Two of these carry the swinging handle of a small network module, one at each side; 600,000 a year.

- Datum: the outer face of the zinc lug that holds the pin.
- Lug: 1.1 mm thick, with a drilled 1.0 mm hole.
- Outside the lug: a plastic ring with a 1.3 mm bore. Its seat for the pin is 0.65 mm out from the datum, in a recess 2.2 mm wide and 0.25 mm deep. The pin must keep the ring on.
- Inside the lug: the handle's ear, 0.5 mm thick with a 1.1 mm hole, starts 0.15 mm beyond the lug's inner face and turns through 90 degrees.
- Load: 12.5 N across the ear.
- The next module leaves 1.1 mm outside the datum.
- Goes in from outside, after the handle is in place, and must never work loose.

Access is from outside only, so the pin has a head there and holds by its own press fit. At 600,000 a year I cold-head it from C10C wire, roll the knurl and plate it with nickel.

The head is 2.0 across and 0.3 high, so it fits the ring's recess and stands just 0.05 out of it. The knurl is 1.08 in the 1.0 hole. It runs 1.6 from the head: 0.65 through the ring and 0.95 into the lug. A short cone leads it in.

The plain tip is 0.98, so it passes the drilled hole freely and the ear turns on it. It ends 2.7 below the head, 0.3 beyond the ear.

The ear's middle is 0.4 from the lug, so the pin bends with 12.5 x 0.4 / 0.092 = 54 MPa, which is little for steel.

CAD program (FreeCAD, mm):

```python
"""Pivot pin. Head, knurled shank that is pressed into the lug, and the plain tip that the handle turns on.

z = 0 is the head's underside, 0.65 out from the lug's outer face; +z points outward.
"""

import FreeCAD as App
import Part
from FreeCAD import Vector

LUG_Y = 5.4
LUG_W = 1.1
COLLAR_T = 0.9
COLLAR_SINK = 0.25
COLLAR_Y = LUG_Y + LUG_W / 2
PIN_HEAD, PIN_HEAD_H, PIN_EDGE, PIN_Y = 2, 0.3, 0.15, COLLAR_Y + COLLAR_T - COLLAR_SINK
KNURL_D = 1.08
PIN_D = 0.98
PIN_L = 2.7
KNURL_L = PIN_Y - COLLAR_Y + LUG_W - PIN_EDGE

points = [
    Vector(0, 0, PIN_HEAD_H),
    Vector(PIN_HEAD / 2, 0, PIN_HEAD_H),
    Vector(PIN_HEAD / 2, 0, 0),
    Vector(KNURL_D / 2, 0, 0),
    Vector(KNURL_D / 2, 0, -KNURL_L),
    Vector(PIN_D / 2, 0, -KNURL_L - PIN_EDGE),
    Vector(PIN_D / 2, 0, -PIN_L + PIN_EDGE),
    Vector(PIN_D / 2 - PIN_EDGE, 0, -PIN_L),
    Vector(0, 0, -PIN_L),
]
profile = Part.Face(Part.makePolygon(points + points[:1]))
pin = profile.revolve(Vector(0, 0, 0), Vector(0, 0, 1), 360)

top_edges = [e for e in pin.Edges if e.CenterOfMass.z > PIN_HEAD_H - 0.001]
pin = pin.makeFillet(PIN_EDGE, top_edges)

result = pin
Part.show(result)
```
